Each fork of a pallet truck is raised by a rocker that swings on a 20 mm pin in the truck's frame. This part holds that pin. Positions run along the pin, outward from the truck's centre line.

- Two upright frame plates carry it, at 163 to 173 mm and 220 to 230 mm, each with a 40.4 mm hole on the pin's axis.
- The rocker has one plate on either side, with inner faces at 142.5 and 237.5 mm. They swing 55 degrees and must not rub.
- The pin measures 19.96 mm, and the rocker turns on it in lined bushes.
- With 2,000 kg standing 100 mm off centre and the forks raised, the pin pushes with about 17 kN, half from each rocker plate.
- The pin must be supported close to both rocker plates.
- Two per truck, 600 a year.

If the pin sat only in the two frame plates, the inner rocker plate, which is 15 mm thick, would load it 28 mm away from the nearest support, measured from the plate's middle. A continuous sleeve through both plates cuts that overhang to 8.5 mm. It is 93 mm long and ends 1 mm from each rocker plate. Half of the 17 kN then bends the pin with 8,500 × 8.5 = 72,000 N mm, which is 92 MPa in a 20 mm pin, against 303 MPa without the sleeve. The mean shear is 27 MPa, so bending still governs the pin.

It is sawn from thick S355 tube, 40 mm outside, which enters the 40.4 holes and is welded to both plates. The finished wall is 10 mm. Averaged over the bore, 17 kN gives 17,000 / (20 × 93) = 9 MPa.

Welding would pull a finished bore out of line. The tube therefore starts with a smaller bore, and both bosses are reamed to 20 mm in one line after welding. A 0.5 mm lead-in at each mouth guides the pin.

CAD program (CadQuery, mm):

```python
"""Pivot boss. The pin's axis is z; z = 0 is the end nearer the truck's centre line, 143.5 mm from it."""

import cadquery as cq

PIN_D = 20
LEAD_IN = 0.5
LEVER_IN = 47.5
HUB_D = 40
LENGTH = 2 * LEVER_IN - 2

# welded into both frame plates; bears the pin to within 1 mm of both rocker plates
result = (
    cq.Workplane("XY")
    .circle(HUB_D / 2)
    .circle(PIN_D / 2)
    .extrude(LENGTH)
    # Reamed bore, with a lead-in at each mouth.
    .edges(cq.selectors.RadiusNthSelector(0))
    .chamfer(LEAD_IN)
)
```
